- Houses the bearing on which a vacuum lifter's frame turns under its crane arm.
- It sits fixed in a round opening, cut to suit, in the frame's 8 mm steel floor plate. Datum: the plate's top face and the turning axis.
- Two flanged bronze bushes press in from above and below. Each has a 66.08 mm seat, 6 mm long, and a flange 85 mm in diameter. The flanges' seats lie 0.5 mm and 14.5 mm below the datum.
- Grease enters between the bushes and needs a gap there.
- An O-ring of 3.55 mm cord lies round each flange and needs a face to sit against.
- With the pane flat, the floor plate pulls down on the hub with up to 8.5 kN.
- Rain and grit outside. 300 a year.

I weld the hub into the floor plate, and its bushes must still line up afterwards. So this is a turned ring of S355, from hollow bar, whose bore is finished once the frame is welded.

The ring is 14 mm high, the distance between the two seats. The bushes fill 12 mm of its 66 mm bore and leave 2 mm between them for grease. The 0.08 mm of interference holds them.

Outside it is 94 mm in diameter. An O-ring round an 85 mm flange reaches 92.1 mm, so it still lies on the hub's face.

The lower 6.5 mm widens to a 110 mm flange under the floor plate. When the pane lies flat, the plate rests on this flange, so the 8.5 kN passes by contact at about 3.4 MPa and not through the weld alone. The step also sets the hub's height in the plate.

Small chamfers of 0.5 mm lead the bushes in.

CAD program (CadQuery, mm):

```python
"""Hub, drawn upward from its lower face, which lies 14.5 mm below the floor plate's top face; z is the turning axis."""

import cadquery as cq

TRAY_Z = 29
TRAY_T = 2
FLOOR_Z = TRAY_Z + TRAY_T  # what the frame stands on
FLOOR_T = 8
GLIDE_T = 5
GLIDE_PLAY = 0.5
BASE_Z = FLOOR_Z + GLIDE_T + GLIDE_PLAY
COLLAR_T = 3
BUSH_OD = 66
BUSH_FLANGE_T = 3
HUB_D, HUB_FLANGE, HUB_Z, HUB_TOP = 94, 110, 16.5, BASE_Z - COLLAR_T - BUSH_FLANGE_T


def turned(*profile):
    """A body of revolution about z, from its half section (radius, z)."""
    return cq.Workplane("XZ").polyline(profile).close().revolve(360, (0, 0, 0), (0, 1, 0))


r, bore, high, step = HUB_D / 2, BUSH_OD / 2, HUB_TOP - HUB_Z, FLOOR_Z - FLOOR_T - HUB_Z
hub = turned(
    (bore + 0.5, 0),
    (HUB_FLANGE / 2, 0),
    (HUB_FLANGE / 2, step),
    (r, step),
    (r, high - 0.5),
    (r - 0.5, high),
    (bore + 0.5, high),
    (bore, high - 0.5),
    (bore, 0.5),
)

result = hub
```
